Where a sailing drone's 32 mm thick keel meets the flat bottom of its hull, the joint is too narrow for a sideways slam. Design one piece that stiffens this corner and serves on both sides.

- The keel's flank and the hull's bottom meet at 90°. Both are ASA.
- The flank is flat from 578 to 1422 mm forward of the stern. The hull's bottom is flat for at least 60 mm to each side of the keel.
- Three rods on the centre plane hold the keel up, each preloaded to 2.3 kN. A slam gives 160 N m at the root, and must not overcome the preload.
- The piece lies in the water flow, under way at up to 4 knots.
- Sea water, -15 to 45 °C.
- 16 pieces a year.

The rods resist tilting about the edge on which the keel stands. With the bare keel that edge is 16 mm from the rods: 160 / (3 × 0.016) = 3.3 kN each, more than the preload. A strip 18 mm wide on each side moves it out to 34 mm, and the pull falls to 1.6 kN.

The section is an 18 x 18 mm triangle with its two thin edges left 2 mm thick, so that they don't chip. The two square faces are bonded to keel and hull.

It is 760 mm long, and lies wholly on the flat part of the flank. Both ends are mitred at 45° to ease the flow. With equal ends the strip can be turned round for the other side.

ASA matches both neighbours. Bevelled strip sawn to length needs no machining.

The model, in build123d:

```python
"""Root fillet. Bonded in the corner between keel and hull: it more than doubles the width that the keel stands on.

Drawn as the port strip: x runs forward from its middle, which lies 980 mm forward of the stern, y outboard from the keel's flank, and z up from the hull's bottom.
"""

from build123d import *

ROOT_FILLET, ROOT_FILLET_X = 18, (600, 1360)
SIDES = (1, -1)  # the strip's fore and aft ends
ROOT_FILLET_SECTION = [(0, 0), (0, -ROOT_FILLET), (2, -ROOT_FILLET), (ROOT_FILLET, -2), (ROOT_FILLET, 0)]
ROOT_FILLET_L = ROOT_FILLET_X[1] - ROOT_FILLET_X[0]

with BuildPart() as strip:
    with BuildSketch(Plane.YZ):
        Polygon(*ROOT_FILLET_SECTION, align=None)
    extrude(amount=ROOT_FILLET_L, both=True)
    for s in SIDES:
        split(bisect_by=Plane((s * ROOT_FILLET_L / 2, 0, 0), z_dir=(s, 1, 0)), keep=Keep.BOTTOM)

result = strip.part
```
